Above the door opening of a steel outdoor cabinet, one panel has to close the front and carry the upper run of the door seal. The datum is the body's top front edge, at mid-width.
- Side walls: inner faces 348.5 mm to each side. Their front frames are 32 mm wide and flush with the body's front.
- Opening: 636 mm wide, its upper edge 68 mm below the datum. The equipment panel comes out through it.
- Door seal: a foam bead 17 mm wide, its middle 62.5 mm below the datum. It needs a flat face 17 mm in front of the body, level with the one on the side walls, and presses with about 0.5 N/mm (an estimate).
- A separate rain hood lies on top and covers the whole roof.
- Rain, IP65, −20 to +45 °C. Weight counts, because two people lift the cabinet.
- Yearly need: 2,000.

The panel has to join two side walls, a hood and a door seal without letting rain in. It is laser cut from 1.5 mm DC01 and folded, then welded in and powder coated with the box.

From the top edge the sheet drops 68 mm to the opening, turns 17 mm forward and then 11 mm up. The upturned face meets the foam bead. Behind it lies a gutter, which catches water running down the front and leads it sideways past the opening.

The top flange is only 20 mm deep, because the hood is already the roof and the flange just gives it a place to be welded. Running it to the back wall would add 198 × 697 × 1.5 mm of steel, about 1.6 kg.

The front ends are mitred to meet the side frames, so the sealing face carries on round each corner in one plane. Its outer corners have a 5 mm radius.

The part in CadQuery (millimetres):

```python
"""Header panel, drawn upside down: from the body's top front edge at mid-width, y runs back and z runs down."""

import cadquery as cq

BODY_W = 700
BODY_H = 585
SHEET = 1.5  # every inside bend radius is one thickness
BEND = 2 * SHEET
OPEN_W, OPEN_H = 636, 488
LIP_OUT, LIP_W, LIP_CORNER = 17, 11, 5
DOOR_H = 546
DOOR_MID = DOOR_H / 2
SILL = DOOR_MID - OPEN_H / 2
LINTEL = BODY_H - SILL - OPEN_H


def flipped(points):
    """The mirror image of a line of points."""
    return [(-x, y) for x, y in reversed(points)]


def both_sides(points):
    """A line of points on the right, carried on by its mirror image."""
    return [*points, *flipped(points)]


def mitre_zone(margin):
    """The share of the front frame that belongs to the floor or the header, whose outside is at z = 0."""
    neck, rim = OPEN_W / 2 + BEND, OPEN_W / 2 + LIP_W
    throat = [(neck, margin - BEND), (neck, margin)]
    frame = (
        cq.Workplane("XZ")
        .polyline(both_sides([(BODY_W / 2, 0), (BODY_W / 2, BEND), (BODY_W / 2 - BEND, BEND), *throat]))
        .close()
        .extrude(-BEND)
    )
    lip = (
        cq.Workplane("XZ")
        .polyline(both_sides([(rim, 0), (rim, margin - LIP_W), *throat]))
        .close()
        .extrude(LIP_OUT)
    )
    return frame.union(lip)


def lip_corners(margin):
    """What is taken off to round the lip's four corners."""
    plane = cq.Workplane("XZ", origin=(0, -LIP_OUT, margin + OPEN_H / 2))
    inside = (
        plane.rect(OPEN_W + 2 * LIP_W, OPEN_H + 2 * LIP_W)
        .extrude(-SHEET)
        .edges("|Y")
        .fillet(LIP_CORNER)
    )
    return plane.rect(BODY_W, BODY_H).extrude(-SHEET).cut(inside)


margin = LINTEL
deep = 20

panel = (
    cq.Workplane("YZ")
    .moveTo(deep, 0)
    .lineTo(BEND, 0)
    .tangentArcPoint((-BEND, BEND))
    .lineTo(0, margin - BEND)
    .tangentArcPoint((-SHEET, SHEET))
    .lineTo(BEND - LIP_OUT, margin - SHEET)
    .tangentArcPoint((-SHEET, -SHEET))
    .lineTo(SHEET - LIP_OUT, margin - LIP_W)
    .lineTo(-LIP_OUT, margin - LIP_W)
    .lineTo(-LIP_OUT, margin - BEND)
    .tangentArcPoint((BEND, BEND))
    .lineTo(SHEET - BEND, margin)
    .tangentArcPoint((BEND, -BEND))
    .lineTo(SHEET, BEND)
    .tangentArcPoint((SHEET, -SHEET))
    .lineTo(deep, SHEET)
    .close()
    .extrude(BODY_W / 2 - BEND, both=True)
    .intersect(mitre_zone(margin))
    .cut(lip_corners(margin))
)

web = (
    cq.Workplane("XY")
    .box(BODY_W - 2 * SHEET, deep - BEND, SHEET, centered=(True, False, False))
    .translate((0, BEND, 0))
    .edges("|Z and >Y")
    .fillet(SHEET)
)

result = panel.union(web)
```
